- Hangs a small wheel drive under the deck of a robot car. One stands on each side of the drive.
- Datum: the deck's top face, at the middle of the slot.
- Deck: 3 mm clear acrylic, laser-cut by us. The slot is 12.25 mm long and 3.5 mm wide. The part goes in from above, or from the side where the slot is open at the deck's edge.
- Drive: 23 mm high, and must sit hard against the deck's underside. Two M3 screws cross it 17.5 mm apart, one above the other, centred 14.5 mm below the datum.
- The slot's long direction also aims the wheel.
- Load: up to 10 N downward, from the wheel's tilt and a stalled motor.
- Floor: 48 mm below the datum, of which the lowest 15 mm stay free.
- 80,000 a year, indoors.

The slot takes a flat part about 3 mm thick, and the deck's own offcuts are exactly that. So this is a laser-cut acrylic T, with no material to buy.

The stem is 12 mm wide, which leaves 0.25 mm along the slot and keeps the wheel straight. The head is 15.5 mm wide and rests on the deck by about 1.6 mm at each end.

The screw holes are slots, 3.4 mm wide and 4.2 mm high. The drive can therefore be pushed up against the deck before the screws are tightened, though the sheet's thickness varies. A stem of 28 mm leaves 2.65 mm of material under the lower slot and stays 20 mm above the floor.

Beside a slot the section is 8.6 x 3 mm, so 10 N gives 0.4 MPa. The free corners are rounded to 1.5 mm.

The part in OpenSCAD (millimetres):

```openscad
// Bracket. The head's underside lies on y = 0.

$fn = 96;

M3_CLEAR = 3.4;
AXLE_Z = 33.5;
PLATE_Z = 45;
SHEET = 3;
DECK_Z = PLATE_Z + SHEET;
STEM_W = 12;
STEM_L = 28;
HEAD_W = 15.5;
HEAD_H = 5;
BRACKET_R = 1.5;
BRACKET_SLOT = 4.2;  // the gearbox is pushed up against the plate before its screws are tightened
FIX_PITCH = 17.5;

// A strip from y = 0 to y = length, with its two far corners rounded.
module strip(width, length) {
    hull() {
        translate([-width / 2, 0])
            square([width, length - BRACKET_R]);
        for (side = [-1, 1])
            translate([side * (width / 2 - BRACKET_R), length - BRACKET_R])
                circle(BRACKET_R);
    }
}

// A slot along y.
module slot(length, width) {
    hull()
        for (side = [-1, 1])
            translate([0, side * (length - width) / 2])
                circle(d = width);
}

linear_extrude(SHEET)
    difference() {
        union() {
            strip(HEAD_W, HEAD_H);
            // the stem starts inside the head
            translate([0, HEAD_H / 2])
                mirror([0, 1])
                    strip(STEM_W, STEM_L + HEAD_H / 2);
        }
        for (side = [-1, 1])
            translate([0, AXLE_Z - DECK_Z + side * FIX_PITCH / 2])
                slot(BRACKET_SLOT, M3_CLEAR);
    }
```
